This plate ties the four rotor arms of a racing quadcopter to its body. Datum: midpoint of the four rotors, x left, y aft, in mm.

- Above: eight posts, M3 screws at (±14, -111), (±21, -6.5) and (±25, ±62).
- Below: four arms, held by those last four screws and by M3 screws at (±29, ±53) and (±27.5, ±71).
- Four circuit-board standoffs with 4.2 press-in shanks, on a 30.5 square about (0, 2).
- Two bulkheads, with tabs 7 x 1.5 at (±12.5, ±79).
- A battery-plug holder, two 2.2 screws at (±10.2, 70.5). Its two 3.5 leads pass down at (±8, 39).
- An aerial socket at (0, 111), needing a 6.5 hole.
- Loads: battery 5.7 N; each rotor 4.4 N upward at (±104, ±83); a hard landing, 25 N upward at (116, 92).
- 3,000 a year.

The landing sizes this plate: 25 N about 85 mm outside its edge is 2.1 N m, brought in through three screws. I rout it from 2 mm woven carbon-fibre epoxy in one set-up, 244 mm long and about 72 mm at its widest, where the arms bear.

Windows between the screw groups save weight and leave a 12 mm spine along the middle; one pair also lets the battery leads through. M3 holes are 3.2 mm. The standoff holes are 4.2 mm, so that the knurled shanks bite. The bulkhead slots are 1.7 mm wide for 1.5 mm tabs, with round ends beyond the tab's corners, as a router leaves them. Two pairs of slots, 2.5 mm wide, lie at nose and tail.

The landing also decides the sheet. I estimate that phenolic laminate would bear only 16 N of the 25 N, 9 N short. Woven carbon-fibre epoxy is about four times as strong, so by the same estimate this plate bears 4 x 16 = 64 N, still to be tested. Unlike phenolic it conducts, and the aerial socket's shell ties it to the battery's minus: one chafed plus lead would short the pack through it. The edges of the two lead windows are therefore rounded to 0.5 mm on both faces, by hand after routing. I also ask the designer of the circuit board, which comes with the leads soldered on, for a heat-shrink sleeve on each lead, 40 mm long from the board up through the window. Its wall is 0.2 mm at most: the lead is then 3.5 + 2 x 0.2 = 3.9 mm thick, and the board lies 4 mm below this plate.

The part in build123d (millimetres):

```python
"""Middle deck."""

from build123d import *

DECK_T = 1.5
MIDDLE_T = 2  # woven carbon-fibre epoxy
M3_HOLE, M2_HOLE = 3.2, 2.2
WINDOW_R, OUTLINE_R = 1.2, 3
STRAP_SLOT = 2.5
NOSE_POST, WAIST_POST, ROOT_POST = (14, -111), (21, -6.5), (25, 62)
ROOT_SCREWS = [(29, 53), (27.5, 71)]  # each goes through the middle deck and an arm into a short post
STACK_Y, STACK_PITCH = 2, 30.5  # standard 30.5 mm board pattern
MIDDLE_OUTLINE = [(0, -123.5), (17.5, -118), (18.5, -83), (29, -82.5), (36, -53), (28, -44), (24.5, -24), (24.5, 28), (27.5, 44),
                  (36.5, 52), (32, 77), (20, 80), (20, 109), (10, 119), (0, 120.5)]
MIDDLE_WINDOWS = [
    [(6, -49.5), (6, -67.5), (18.5, -72.5), (21, -57)],
    [(6, -28), (6, -44.5), (21, -51), (18, -28)],
    [(6, -13), (6, -24), (18.5, -24), (18.5, -20)],
    [(6, 12.5), (6, -7.5), (18, -1), (18, 12.5)],
    [(10.5, 24), (14, 21.5), (19, 24), (19, 28.5), (14, 28.5)],
    [(6, 22), (11.5, 32), (19.5, 32.5), (19.5, 53), (6, 46)],
    [(6, 52), (18, 58), (17.5, 64.5), (6, 64)],
]
NOSE_WINDOW = [(0, -108), (5.5, -103.5), (7, -84), (0, -78)]
SPINE_WINDOW = [(0, 16), (4, 19.5), (0, 23)]
TAIL_WINDOW = [(0, 84), (7, 87), (7, 97), (0, 101)]
MIDDLE_SLOTS = [((13, -85.5), (13, -104)), ((13.5, 94), (13.5, 109))]
SPINE_HOLES = (-47, -8.5)
ANTENNA_Y, ANTENNA_D = 111, 6.5  # for the SMA bulkhead socket of the pilot's video transmitter
TAIL_HOLE = (9.5, 115.5)
BULKHEAD_Y = 79
TAB_X, TAB_W, TAB_PLAY = 12.5, 7, 0.2
HOLDER_Y = 70.5
HOLDER_SCREW_X = 10.2
STANDOFF_SHANK = 4.2
LEAD_Y, LEAD_EDGE_R = 39, 0.5  # the two windows at this y take the battery leads, so their edges are rounded


def both(*points):
    """Points of the left side with their twins on the right."""
    return [(side * x, y) for x, y in points for side in (1, -1)]


def whole(half):
    """A symmetric outline from its left half."""
    return half + [(-x, y) for x, y in reversed(half) if x]


def fore_and_aft(*points):
    return [(x, end * y) for x, y in both(*points) for end in (-1, 1)]


def rounded(points, radius):
    """A face with straight edges and rounded corners."""
    area = sum(a[0] * b[1] - b[0] * a[1] for a, b in zip(points, points[1:] + points[:1]))
    face = Face(Wire.make_polygon(points if area > 0 else points[::-1]))
    return face.fillet_2d(radius, face.vertices()) if radius else face


def cut_windows(windows):
    for points in windows:
        for side in (1, -1):
            add(rounded([(side * x, y) for x, y in points], WINDOW_R), mode=Mode.SUBTRACT)


def cut_slots(slots, width):
    for (x, y0), (_, y1) in slots:
        with Locations(*both((x, (y0 + y1) / 2))):
            SlotCenterToCenter(abs(y1 - y0), width, rotation=90, mode=Mode.SUBTRACT)


def cut_holes(points, d):
    with Locations(*points):
        Circle(d / 2, mode=Mode.SUBTRACT)


def cut_tab_slots():
    with Locations(*fore_and_aft((TAB_X, BULKHEAD_Y))):
        SlotCenterToCenter(TAB_W + TAB_PLAY, DECK_T + TAB_PLAY, mode=Mode.SUBTRACT)


PLAIN_POSTS = both(NOSE_POST, WAIST_POST)
ROOT_POSTS = fore_and_aft(ROOT_POST)
SHORT_POSTS = fore_and_aft(*ROOT_SCREWS)
STACK_HOLES = [(x, STACK_Y + y) for x, y in fore_and_aft((STACK_PITCH / 2, STACK_PITCH / 2))]

with BuildPart() as deck:
    with BuildSketch():
        add(rounded(whole(MIDDLE_OUTLINE), OUTLINE_R))
        cut_windows(MIDDLE_WINDOWS)
        for half in (NOSE_WINDOW, SPINE_WINDOW, TAIL_WINDOW):
            add(rounded(whole(half), WINDOW_R), mode=Mode.SUBTRACT)
        cut_slots(MIDDLE_SLOTS, STRAP_SLOT)
        cut_tab_slots()
        cut_holes(PLAIN_POSTS + ROOT_POSTS + SHORT_POSTS + [(0, y) for y in SPINE_HOLES], M3_HOLE)
        cut_holes(STACK_HOLES, STANDOFF_SHANK)
        cut_holes([(0, ANTENNA_Y)], ANTENNA_D)
        cut_holes(both(TAIL_HOLE), M2_HOLE)
        cut_holes(both((HOLDER_SCREW_X, HOLDER_Y)), M2_HOLE + 0.2)
    extrude(amount=MIDDLE_T)
    lead_rims = [wire for face in deck.faces().filter_by(Axis.Z) for wire in face.inner_wires()
                 if wire.bounding_box().min.Y < LEAD_Y < wire.bounding_box().max.Y]
    fillet([edge for wire in lead_rims for edge in wire.edges()], LEAD_EDGE_R)

result = deck.part
```
